The 3 mm floor of a quadcopter is too flexible where its four arms meet. This piece lies flat under the floor and stiffens it from arm to arm.

Requirements, with the datum in the middle of the four motors (mm):
- Load: each arm lifts with up to 29 N at (±129, ±109), which is 4.0 N m about its outer screw.
- Arm screws, M3, pass through from below at (±20, ±27) and (±10, ±35).
- Board screws, M3, pass through at (±15.25, ±15.25); a spare pattern is at (±10, ±10).
- It must stay inside the floor's outline: half-width 16.5 up to y ±9, 19.4 at y ±12, and about 24 at y ±24 to ±29.
- The aircraft lands on the screw heads under this piece.
- Every gram counts. Volume is 3,000 a year.

The bending runs from each arm root to the opposite one, so the material should lie along those two diagonals. That makes an X. I rout it from 3 mm carbon-epoxy sheet, as thick as the floor: even if the two plates slip on each other, the bending stiffness roughly doubles.

The middle is 19.6 mm wide after rounding. Two triangular windows, in front and behind, remove the laminate between the legs, and shallow notches in the end edges take off a little more.

Every screw that crosses the floor here also passes through this plate in a 3.2 mm hole, so the two are clamped together at twelve points and need no glue.

The lobes round the outer screws are tight, with 1.5 mm of laminate outside the hole, to save weight: they just carry the 5.7 mm screw heads. The floor's outline would allow about 0.9 mm more. All inside corners have a radius of 2 mm or more, so a stout 3.2 mm cutter does the whole contour.

CAD program (OpenSCAD, mm):

```openscad
// Brace plate. The X that doubles the floor; the eight arm screws and the four stack screws tie it on

$fn = 96;

BRACE_T = 3;
M3_CLEAR = 3.2;
MID_POST = [10, 35];
ARM_NUT = [20, 27];
STACK = 30.5;  // standard squares for controller boards
SMALL_STACK = 20;
BRACE_QUARTER = [[8.5, 0, 6], [18.3, 14.2, 3], [18.3, 21.3, 4], [23.1, 25.6, 3], [23.1, 28.4, 3], [13.5, 39.5, 4], [7, 39.5, 3], [3.5, 36, 4]];
BRACE_WINDOW = [[0, 7, 2], [16, 29.5, 2], [-16, 29.5, 2]];

function unit(v) = v / norm(v);

// The points of the arc that rounds one corner, from the side of back to the side of on.
function arc(back, corner, on) =
    let (
        here = [corner[0], corner[1]],
        r = corner[2],
        a = unit([back[0], back[1]] - here),
        b = unit([on[0], on[1]] - here),
        half = acos(a * b) / 2,
        centre = here + unit(a + b) * r / sin(half),
        first = here + a * r / tan(half) - centre,
        start = atan2(first[1], first[0]),
        turn = sign(cross(-a, b)) * (180 - 2 * half),
        steps = ceil(abs(turn) * $fn / 360)
    )
    [for (i = [0:steps]) centre + r * [cos(start + turn * i / steps), sin(start + turn * i / steps)]];

// A face through [x, y, radius] corners.
module outline(corners) {
    n = len(corners);
    polygon([
        for (k = [0:n - 1])
            each arc(corners[(k + n - 1) % n], corners[k], corners[(k + 1) % n])
    ]);
}

function flipped(corners, sx = -1, sy = 1) = [for (c = corners) [sx * c[0], sy * c[1], c[2]]];

function backwards(corners, last = 0) = [for (k = [len(corners) - 1:-1:last]) corners[k]];

function both_sides(half) = concat(half, backwards(flipped(half)));

module four(x, y) {
    for (sx = [-1, 1], sy = [-1, 1])
        translate([sx * x, sy * y])
            children();
}

half = concat(flipped(backwards(BRACE_QUARTER, 1), 1, -1), BRACE_QUARTER);

linear_extrude(height = BRACE_T)
    difference() {
        outline(both_sides(half));
        for (sy = [1, -1])
            outline(flipped(BRACE_WINDOW, 1, sy));
        for (p = [MID_POST, ARM_NUT, [STACK / 2, STACK / 2], [SMALL_STACK / 2, SMALL_STACK / 2]])
            four(p[0], p[1])
                circle(r = M3_CLEAR / 2);
    }
```
